When the fire is out, this cover closes the square well in a patio table's top. The well is 414 mm square and 12 mm deep to its ledge. A bowl rim 408 mm square and 0.8 mm thick lies on that ledge, with screw heads 2.2 mm high on it, and the cover must come level with the table within 1 mm. A lifting ring on a 25 mm base stands at its centre, held by one M4 screw from below. It carries tableware of about 2 kg, lies out in the rain, and is lifted off by one hand before each fire. Yearly need: 20,000.

A flat sheet on the bowl's rim would sit too low and rock on the screw heads. I turn the edges down instead, so that the lid stands on the ledge outside the rim. At 412 mm square it has 1 mm of play on each side of the well, and its 1 mm flanges pass the rim with another 1 mm. The edge is 11.9 mm deep; the powder coats make up the last 0.1 mm.

It is 1 mm DC01 steel, blanked with its hole and flanged in a die. With 2 kg at the middle it sags about 2 mm at most (0.0116 × 20 N × 412² / 19,200 N·mm). It weighs about 1.5 kg, light enough for one hand.

The corners are notched 1.3 mm, so neighbouring flanges fold without touching and leave a hairline seam. One 4.5 mm hole in the centre passes the ring's screw.

The part in CadQuery (millimetres):

```python
"""Lid."""

import cadquery as cq

LID_T = 1
CLEAR_M4 = 4.5
LID = 412
WELL_DEPTH = 12
LID_EDGE = WELL_DEPTH - 0.1  # the lid lies flush once both are coated
SEAM = 0.3  # folded corners keep a hairline seam


def tray(size, depth, radius, inset):
    """The room within a flanged sheet's outer face, or within its inner face at an inset of one thickness."""
    return (
        cq.Workplane("XY")
        .workplane(offset=-inset)
        .rect(size - 2 * inset, size - 2 * inset)
        .extrude(-depth)
        .faces(">Z")
        .edges()
        .fillet(radius - inset)
    )


corners = (
    cq.Workplane("XY")
    .rarray(LID, LID, 2, 2)
    .rect(2 * (LID_T + SEAM), 2 * (LID_T + SEAM))
    .extrude(-LID_EDGE)
)

lid = (
    tray(LID, LID_EDGE, 2 * LID_T, 0)
    .cut(tray(LID, LID_EDGE, 2 * LID_T, LID_T))
    .cut(corners)
    .faces(">Z")
    .workplane(origin=(0, 0, 0))
    .hole(CLEAR_M4)
)

result = lid
```
